- Base of a robot's gripper drive: two gearmotors behind it, a gear case in front.
- Datum: the hand's roll axis and the gear case's rear face.
- Gear case: rounded outline, 65 mm in X and 120 mm in Y. M3 screws pass through it at (±25, ±24) into two side cheeks behind the plate, 6 mm thick and 42 mm apart, cut to length to suit.
- The case has holes for 3 mm dowels at (19.5, 33) and (-19.5, -33).
- Motors at (0, ±41): 12 mm pilot, M3 threads 10.5 mm either side in X. At least 15 mm of each 26 mm shaft must reach into the case.
- On the axis, a 21 × 5 mm bearing holds a screw's end.
- Gears turn 1 mm in front of the plate.
- Bending moment up to 26 N m. Grease inside, rain outside.
- 60 a year.

Motors, bearing and dowels must all stand at the right gear centres, so one milled plate of 6061 holds all their seats.

It is 8 mm thick. That takes the 5 mm bearing with a closed floor behind it, and still leaves 18 mm of motor shaft in the case. The floor under the bearing is 2 mm thick and keeps the grease in. A 17 mm recess, 1 mm deeper than the seat, keeps the inner ring and the screw's end from rubbing on it.

With gears only 1 mm away, the motors' screws have to be countersunk flush. The motors' pilots fit bores of 12.02 mm, which set the 41 mm centres. The dowels are pressed into 2.99 mm holes and line up the case.

The outline copies the case's. The 26 N m pull on two screws 50 mm from their partners, about 260 N each, which M3 carries easily.

The part in CadQuery (millimetres):

```python
"""Hand plate."""

from math import acos, atan2, cos, degrees, hypot, radians, sin
import cadquery as cq

CLEAR = {3: 3.4, 4: 4.5, 5: 5.5, 6: 6.6, 8: 9, 10: 10.5}
SUNK_HEAD = 2.24  # ISO 10642 head, in diameters
BEARINGS = {"6002": (15, 32, 9), "6004": (20, 42, 12), "6006": (30, 55, 13), "6902": (15, 28, 7), "6804": (20, 32, 7),
            "6904": (20, 37, 9), "6801": (12, 21, 5), "688": (8, 16, 5), "7203": (17, 40, 12), "7200": (10, 30, 9), "708": (8, 22, 7)}
LEAD_IN = 0.5
SLIP = 0.02  # added to a pilot's diameter to give its bore
TIGHT = {3: 2.99, 4: 3.98, 5: 4.98, 6: 5.98, 8: 7.98}  # undersize reamers for pressed dowels
HAND_PLATE_Z = 58
CASE_Z = 66
HAND_TEETH = (28, 54)  # module 1
HAND_CENTRES = sum(HAND_TEETH) / 2
CASE_SCREWS = [(x, y) for x in (-25, 25) for y in (-24, 24)]
CASE_DOWELS = [(19.5, 33), (-19.5, -33)]
SMALL_MOTOR = {"pilot": 12, "pcd": 21, "screw": 3}


def polar(r, angle, about=(0, 0)):
    return about[0] + r * cos(radians(angle)), about[1] + r * sin(radians(angle))


def band_normals(circles):
    """The outward direction of a taut band between each circle (x, y, r) and the next; they are listed anticlockwise."""
    return [degrees(atan2(b[1] - a[1], b[0] - a[0]) - acos((a[2] - b[2]) / hypot(b[0] - a[0], b[1] - a[1])))
            for a, b in zip(circles, circles[1:] + circles[:1])]


def band(circles):
    """The outline that such a band encloses."""
    normals = band_normals(circles)
    outline = cq.Workplane("XY").moveTo(*polar(circles[0][2], normals[-1], circles[0]))
    for k, (a, b) in enumerate(zip(circles, circles[1:] + circles[:1])):
        sweep_angle = (normals[k] - normals[k - 1]) % 360
        outline = (
            outline
            .threePointArc(polar(a[2], normals[k - 1] + sweep_angle / 2, a), polar(a[2], normals[k], a))
            .lineTo(*polar(b[2], normals[k], b))
        )
    return outline.close()


def case_outline():
    half = [(0, 0, 32.5), (*CASE_SCREWS[3], 6), (0, HAND_CENTRES, 19), (*CASE_SCREWS[1], 6)]
    return band(half + [(-x, -y, r) for x, y, r in half])


HAND_MOTORS = [(0, -HAND_CENTRES), (0, HAND_CENTRES)]
MOTOR_SCREWS = [(x + side * SMALL_MOTOR["pcd"] / 2, y) for x, y in HAND_MOTORS for side in (1, -1)]
HAND_PLATE_T = CASE_Z - HAND_PLATE_Z
_, BEARING_D, BEARING_T = BEARINGS["6801"]

# The top face lies at z = 0
plate = case_outline().extrude(-HAND_PLATE_T)

# Bearing seat with its lead-in, and the relief below it
plate = (
    plate
    .pushPoints([(0, 0)]).hole(BEARING_D, BEARING_T)
    .edges(cq.selectors.NearestToPointSelector((0, 0, 0))).chamfer(LEAD_IN)
    .pushPoints([(0, 0)]).hole(17, 6)
)

# Motor pilots and screws, case screws and dowels
plate = (
    plate
    .pushPoints(HAND_MOTORS).hole(SMALL_MOTOR["pilot"] + SLIP)
    .pushPoints(MOTOR_SCREWS).cskHole(CLEAR[SMALL_MOTOR["screw"]], SUNK_HEAD * SMALL_MOTOR["screw"], 90)
    .pushPoints(CASE_SCREWS).hole(CLEAR[3])
    .pushPoints(CASE_DOWELS).hole(TIGHT[3])
)

result = plate
```
